A loose piston separates oil from nitrogen inside a bicycle shock's damper.

- It slides in a polished 24 mm aluminium bore, sealed by an O-ring 20.5 x 2.
- X is zero at its gas face at rest, positive toward the oil. During a stroke it moves to X -6.1; the bore's floor is at X -9.3.
- The space behind it holds 4.4 cm³. The gas needs about 5 cm³.
- At full stroke the rim of the damper piston comes to X 2, and an 11.5 mm cap in its middle stands 0.65 mm further forward. Neither may touch; keep at least 1 mm.
- Pressure: 30 bar at rest, 85 bar at full stroke, nearly equal on both faces.
- Oil up to 80 °C.
- 20,000 a year.

With nearly equal pressure on both faces the piston hardly carries load, so I choose acetal: light, and kind to the polished bore. It is turned from rod.

Acetal grows more than aluminium. Over 60 degrees the difference is about 0.12 mm on the diameter, so I make it 23.7 mm and leave 0.3.

At full stroke its gas face is at X -6.1 and the damper piston's rim at X 2, which is 8.1 mm of room. A length of 6.5 mm keeps 1.6 mm free. A cup in the gas side, 17 mm wide and 3.5 deep, adds 0.8 cm³ and brings the gas to 5.2. A cup 1 mm deep in the oil side gives the cap 1.9 mm. The web between the cups is 2 mm thick.

The O-ring groove has a 20.6 mm floor, so the 2 mm cord is squeezed by 15%.

The model, in FreeCAD:

```python
"""Floating piston."""

import FreeCAD as App
import Part
from FreeCAD import Vector

OIL_BORE = 24
FLOAT_L = 6.5
FLOAT_GROOVE = (1.9, 2.7, 20.6)
FLOAT_OUTSIDE = [(0, 23.1), (0.3, OIL_BORE - 0.3), (FLOAT_L - 0.3, OIL_BORE - 0.3), (FLOAT_L, 23.1)]
GAS_CUP, OIL_CUP = (17, 3.5), (13, 1)  # diameter, depth: room for the gas, and for the lockout cap

X_AXIS = Vector(1, 0, 0)


def groove(x, width, d, to=60):
    """A ring that cuts a groove with its floor at d."""
    start = Vector(x, 0, 0)
    return Part.makeCylinder(to / 2, width, start, X_AXIS).cut(Part.makeCylinder(d / 2, width, start, X_AXIS))


def cup(x, d, depth):
    """A flat-ended cutter from x; a negative depth goes towards -X."""
    return Part.makeCylinder(d / 2, abs(depth), Vector(x, 0, 0), Vector(depth, 0, 0))


gas_d, gas_depth = GAS_CUP
oil_d, oil_depth = OIL_CUP

points = [Vector(x, d / 2, 0) for x, d in FLOAT_OUTSIDE] + [Vector(FLOAT_L, 0, 0), Vector(0, 0, 0)]
profile = Part.Face(Part.makePolygon(points + points[:1]))

piston = profile.revolve(Vector(0, 0, 0), X_AXIS, 360)
piston = piston.cut(groove(*FLOAT_GROOVE))
piston = piston.cut(cup(0, gas_d, gas_depth))
piston = piston.cut(cup(FLOAT_L, oil_d, -oil_depth))

result = piston
Part.show(result)
```
